Design the front wall of a small valve oven that stands on a shelf. Work from the oven's centre line (x = 0), the front edge of its covers (y = 0, positive inwards) and the shelf's top (z = 0), in mm.

Two covers form the sides and roof. Their inner side faces lie at x ±48.5 and the roof's underside at z 144.4, with 1.6 inside radii where they meet. The covers are lifted off for service and must not catch on the wall. A glass-felt lining, 96 wide, 142 high and 12 thick, is cemented to the wall's inside, with its face at y 1.5. It fills the floor area right up to the wall.

The shelf has M4 fixing points at x ±38, y −11. It continues 40 in front of the covers. A heated block inside runs at 220 °C, behind the lining. The wall carries only the lining. 120 ovens a year.

With the felt between it and the heat, and only that felt to carry, a simple angle in 1.5 mm 5052 aluminium is enough. It is laser cut and bent once, and stays bare.

The foot turns outwards. Inside, it would lie under the lining and its screws would be out of reach once the oven is closed. It extends 18 mm in front of the wall, with two 4.5 mm holes for the M4 screws.

The wall is 96.4 mm wide, which leaves 0.3 mm to the cover at each side. It is 142.8 mm high and so stops 1.6 mm below the roof. That gap lets its square upper corners pass under the covers' inside bends, and the covers lift off freely. The wall still backs the 142 mm lining up to its top edge. Its outer face is flush with the covers' front edge.

CAD program (build123d, mm):

```python
"""Oven front wall, drawn where it stands in the whole instrument: the brief's origin lies at x 766, y -175, z 416.04."""

from build123d import *

T, R = 1.52, 1.6  # covers and chassis: thickness and inner bend radius
K = T + R
HEAVY = 3.04
FLANGE, FIX = 18, 11  # a flange, and its screws from the outer face
WIDE_FIX = 24
DEEP_FIX = 21
HEAVY_FIX = 21
GAP = 0.3  # between neighbouring panels
CLEAR = {3: 3.4, 4: 4.5, 5: 5.5, 6: 6.6}
CLINCH = {3: 4.2, 4: 5.4, 6: 8.7}  # holes for self-clinching nuts and standoffs
SPACER_L = 16
SPACER_SEAT = 2
SPACER_GAP = SPACER_L - SPACER_SEAT
RISER_L = 16
WIDTH = 870
HALF = 250
PLINTH_Z = 30
UNDER = PLINTH_Z - T
INNER = HALF - T
SEAM_Z = 172
DECK_Z = 247
BACKING_AT = (FLANGE + GAP + 2 - HALF, SEAM_Z)
TOWER_X = 666
TOWER_IN = TOWER_X + T
COVER_SCREW = (846, -205)
OPENING_Z = (48, 413)
DOOR_Z = (49, 411.5)
DOOR_MID = sum(DOOR_Z) / 2
DOOR_STOP_X = (839, 862)
BAY_Y = -160
BAY_Z = (PLINTH_Z + RISER_L, OPENING_Z[1] + T)
PUMP_AT = (725, 236)
PUMP_SCREWS = [(x, z) for x in (-42, 42) for z in (-100, 100)]
HEAD_X = 523
HEAD_FLOOR_Z = 359
EYE_Y = -130
GLAND_LEG_X = 858
STAND_X = (155, 505)
BEAM_Y = 62
BEAM_SCREWS = (STAND_X[0] - HEAVY_FIX, STAND_X[1] + HEAVY_FIX)
CABLE_BRACKETS = [(250, -96), (423, -96)]
CABLE_BRACKET_SCREWS = [(x, FIX) for x in (-8, 8)]
HEATER_BACK = 44
STATION_Y = HEATER_BACK + SPACER_GAP
STATION_SCREWS = (392, 470, 550)
STIR_Y = -68
STIR_Z = 416
SHELF_Z = BAY_Z[1] + T
OVEN_X, OVEN_Y, OVEN_TOP = (716, 816), (-175, -85), 562
OVEN_MID = sum(OVEN_X) / 2
OVEN_AT, OVEN_WALL_SCREWS = (OVEN_MID, sum(OVEN_Y) / 2), (OVEN_MID - 38, OVEN_MID + 38)
OVEN_COVER_SCREWS = [(x - OVEN_MID, y) for x in (OVEN_X[0] - FIX, OVEN_X[1] + FIX) for y in (-12, 12)]
ACTUATOR_SCREWS = [(x, y) for x in (-35, 35) for y in (-50, 10)]
SINK_AT = (790, 147)
SINK_LEG = 3
SINK_SCREWS = [(x, y) for x in (-47, 47) for y in (-60, 60)]
GAS_X = 791
GAS_SCREWS = (60, 205)
DOWN = (Align.CENTER, Align.CENTER, Align.MAX)
CUT = Mode.SUBTRACT


def vector(way):
    return Vector(*[int(way[0] + "1") * (axis == way[1]) for axis in "XYZ"])


def spots(way, level, points):
    """Places on the plane at level across an axis, each with its z along way; a point gives the other two coordinates."""
    k = "XYZ".index(way[1])
    return [Plane((*p[:k], level, *p[k:]), x_dir=(k > 0, k == 0, 0), z_dir=vector(way)).location for p in points]


def spot(way, level, *point):
    return spots(way, level, [point])[0]


def about(centre, points):
    return [(centre[0] + u, centre[1] + v) for u, v in points]


def across(axis, level):
    return {"X": Plane.YZ.offset(level), "Y": Plane.XZ.offset(-level), "Z": Plane.XY.offset(level)}[axis]


def prism(axis, ends, corners, mode=Mode.ADD):
    """A polygon, extruded along an axis; a corner's third number is its radius."""
    with BuildSketch(across(axis, ends[0])) as outline:
        Polygon(*[c[:2] for c in corners], align=None)
        for c in corners:
            if len(c) > 2:
                fillet(outline.vertices().sort_by_distance((*c[:2], 0))[0], c[2])
    extrude(outline.sketch, ends[1] - ends[0], dir=vector("+" + axis), mode=mode)


def folded(axis, ends, corners, t=T, r=R):
    """Sheet along an axis, bent square at each corner; the corners lie on the face that is outside the first bend."""
    face = [Vector(*c) for c in corners]
    ways = [(b - a).normalized() for a, b in zip(face, face[1:])]
    turns = [a.cross(b).Z for a, b in zip(ways, ways[1:])]
    inward = [Vector(-w.Y, w.X) * turns[0] * t for w in ways]
    back = [p + a + b for p, a, b in zip(face, [Vector(), *inward], [*inward, Vector()])]
    first = [(p.X, p.Y, r + t * (turn * turns[0] > 0)) for p, turn in zip(face[1:], turns)]
    second = [(p.X, p.Y, r + t * (turn * turns[0] < 0)) for p, turn in zip(back[1:], turns)]
    prism(axis, ends, [corners[0], *first, corners[-1], (back[-1].X, back[-1].Y), *second[::-1], (back[0].X, back[0].Y)])


def holes(places, d, depth):
    with Locations(*places):
        Cylinder(d / 2, depth, align=DOWN, mode=CUT)


SEAMS = {
    "front foot": (spots("-Z", UNDER, [(x, FIX - HALF) for x in (90, 333, 576)]), 2 * T, ["Plinth"], "Front panel"),
    "rear foot": (spots("-Z", UNDER, [(x, INNER - FIX) for x in (110, 333, 556)]), 2 * T, ["Plinth"], "Rear sill"),
    "rear sill": (spots("+Y", HALF, [(x, PLINTH_Z + FIX) for x in (60, 242, 424, 606)]), 2 * T, ["Base rear panel"], "Rear sill"),
    "left foot": (spots("-Z", UNDER, [(WIDE_FIX, y) for y in (-170, 170)]), 2 * T, ["Plinth"], "Left panel"),
    "bulkhead foot": (spots("-Z", UNDER, [(TOWER_X + FIX, y) for y in (-190, -70, 70, 190)]), 2 * T, ["Plinth"], "Bulkhead"),
    "tower foot": (spots("-Z", UNDER, [(x, FIX - HALF) for x in (730, 790)]), 2 * T, ["Plinth"], "Tower front"),
    "cover foot": (spots("+Z", PLINTH_Z + T, [COVER_SCREW]), 2 * T, ["Tower cover"], "Plinth"),
    "gas foot": (spots("-Z", UNDER, [(GAS_X - FIX, y) for y in GAS_SCREWS]), 2 * T, ["Plinth"], "Gas bracket"),
    "left stand foot": (spots("-Z", UNDER, [(BEAM_SCREWS[0], y) for y in (-BEAM_Y, BEAM_Y)]), T + HEAVY, ["Plinth"], "Slide stand-1"),
    "right stand foot": (spots("-Z", UNDER, [(BEAM_SCREWS[1], y) for y in (-BEAM_Y, BEAM_Y)]), T + HEAVY, ["Plinth"], "Slide stand-2"),
    **{f"cable bracket {k}": (spots("-Z", UNDER, about(at, CABLE_BRACKET_SCREWS)), 2 * T, ["Plinth"], f"Cable bracket-{k}") for k, at in enumerate(CABLE_BRACKETS, 1)},
    "deck left": (spots("-X", 0, [(y, DECK_Z - FIX) for y in (-170, 0, 170)]), 2 * T, ["Left panel"], "Deck"),
    "deck rear": (spots("+Y", HALF, [(x, DECK_Z - FIX) for x in (100, 333, 566)]), 2 * T, ["Base rear panel"], "Deck"),
    "deck right": (spots("+X", TOWER_IN, [(y, DECK_Z - FIX) for y in (-195, 170)]), 2 * T, ["Bulkhead"], "Deck"),
    "head floor": (spots("+X", TOWER_IN, [(y, HEAD_FLOOR_Z + FIX) for y in (-195, -110, 110, 195)]), 2 * T, ["Bulkhead"], "Head floor"),
    "head rear": (spots("+X", TOWER_IN, [(HALF - FIX, z) for z in (400, 500)]), 2 * T, ["Bulkhead"], "Head rear"),
    "head front": (spots("-X", TOWER_X - T, [(DEEP_FIX - HALF, z) for z in (395, 510)]), 3 * T, ["Head front", "Bulkhead"], "Tower front"),
    "tower front": (spots("-X", TOWER_X, [(DEEP_FIX - HALF, 290)]), 2 * T, ["Bulkhead"], "Tower front"),
    "head cover floor": (spots("-X", HEAD_X, [(y, HEAD_FLOOR_Z + FIX) for y in (-170, 170)]), 2 * T, ["Head cover"], "Head floor"),
    "head cover rear": (spots("-X", HEAD_X, [(HALF - FIX, 540)]), 2 * T, ["Head cover"], "Head rear"),
    "head cover front": (spots("-X", HEAD_X, [(DEEP_FIX - HALF, 548)]), 2 * T, ["Head cover"], "Head front"),
    "station": (spots("-X", TOWER_X - HEAVY, [(STATION_Y + HEAVY_FIX, z) for z in STATION_SCREWS]), T + HEAVY, ["Station bracket"], "Bulkhead"),
    "stirrer": (spots("-X", TOWER_X - HEAVY, [(STIR_Y + y, STIR_Z - HEAVY_FIX) for y in (-11, 11)]), T + HEAVY, ["Stirrer bracket"], "Bulkhead"),
    "eye": (spots("-X", TOWER_X - T, [(EYE_Y + FIX, z) for z in (303, 341)]), 2 * T, ["Sensor bracket"], "Bulkhead"),
    "bay": (spots("+X", TOWER_IN + T, [(BAY_Y + FIX, z) for z in (140, 280, 390)]), 2 * T, ["Bay liner"], "Bulkhead"),
    "pump": (spots("-Y", BAY_Y - HEAVY, about(PUMP_AT, PUMP_SCREWS)), T + HEAVY, [], "Bay liner"),
    "door stop": (spots("+Y", BAY_Y + T, [(DOOR_STOP_X[1] - FIX, DOOR_MID + z) for z in (-24, 24)]), 2 * T, ["Bay liner"], "Door stop"),
    "shelf left": (spots("+X", TOWER_IN + T, [(y, BAY_Z[1] + FIX) for y in (-150, 130, 200)]), 2 * T, ["Shelf"], "Bulkhead"),
    "shelf gas": (spots("+Z", SHELF_Z, [(GAS_X - FIX, y) for y in GAS_SCREWS]), 2 * T, ["Shelf"], "Gas bracket"),
    "gland front": (spots("+Z", SHELF_Z + T, [(GLAND_LEG_X - FIX, -203)]), 3 * T, ["Gland plate", "Shelf"], "Bay liner"),
    "gland rear": (spots("+Z", SHELF_Z + T, [(GLAND_LEG_X - FIX, -100)]), 2 * T, ["Gland plate"], "Shelf"),
    "oven front": (spots("+Z", SHELF_Z + T, [(x, OVEN_Y[0] - FIX) for x in OVEN_WALL_SCREWS]), 3 * T, ["Oven front wall", "Shelf"], "Bay liner"),
    "oven rear": (spots("+Z", SHELF_Z + T, [(x, OVEN_Y[1] + FIX) for x in OVEN_WALL_SCREWS]), 2 * T, ["Oven rear wall"], "Shelf"),
    "oven covers": (spots("+Z", SHELF_Z + T, about(OVEN_AT, OVEN_COVER_SCREWS)), 2 * T, [], "Shelf"),
    "actuator": (spots("+Z", SHELF_Z + HEAVY, about((OVEN_MID, 0), ACTUATOR_SCREWS)), T + HEAVY, [], "Shelf"),
    "sink": (spots("+Z", SHELF_Z + SINK_LEG, about(SINK_AT, SINK_SCREWS)), T + SINK_LEG, [], "Shelf"),
    "rear left": (spots("+Y", HALF, [(TOWER_X + FIX, z) for z in (70, 300, 535)]), 2 * T, ["Tower rear panel"], "Bulkhead"),
    "rear right": (spots("+Y", HALF, [(WIDTH - FIX, z) for z in (70, 300, 535)]), 2 * T, ["Tower rear panel"], "Tower cover"),
    "rear shelf": (spots("+Y", HALF, [(720, BAY_Z[1] + FIX)]), 2 * T, ["Tower rear panel"], "Shelf"),
}
EARTHS = {
    "inlet earth": ("Plinth", T, spot("+Z", PLINTH_Z, 75, 225)),
    "base earth": ("Plinth", T, spot("+Z", PLINTH_Z, 570, 88)),
    "deck earth": ("Deck", T, spot("-Y", INNER - T, 520, DECK_Z - FIX)),
    "bulkhead earth": ("Bulkhead", T, spot("+X", TOWER_IN, 110, 330)),
    "shelf earth": ("Shelf", T, spot("+Z", SHELF_Z, 700, 44)),
    "station earth": ("Station bracket", HEAVY, spot("+Y", STATION_Y + HEAVY, 620, 450)),
    "tower earth": ("Tower cover", T, spot("+Z", PLINTH_Z + T, 850, 205)),
    "head earth": ("Head cover", T, spot("+X", HEAD_X + T, 150, 450)),
}
BACKINGS = {"left backing": ("Left panel", T, spot("+X", T, *BACKING_AT)), "right backing": ("Bulkhead", T, spot("-X", TOWER_X, *BACKING_AT))}
STUDS = EARTHS | BACKINGS


def seam_holes(sheet):
    """Clearance holes and clinch nut holes of all seams that this sheet is part of, and the holes of its studs."""
    for holder, thick, place in STUDS.values():
        if sheet == holder:
            holes([place], 4, thick)
    for places, grip, passes, holder in SEAMS.values():
        if sheet in passes or sheet == holder:
            holes(places, CLINCH[4] if sheet == holder else CLEAR[4], grip)


def oven_wall(y, outward):
    """Its inner face lies at y - outward * T."""
    inner = y - outward * T
    folded("X", (OVEN_X[0] + T + GAP, OVEN_X[1] - T - GAP), [(inner, OVEN_TOP - K), (inner, SHELF_Z), (y + outward * FLANGE, SHELF_Z)])


with BuildPart() as wall:
    oven_wall(OVEN_Y[0], -1)
    seam_holes("Oven front wall")

result = wall.part
```
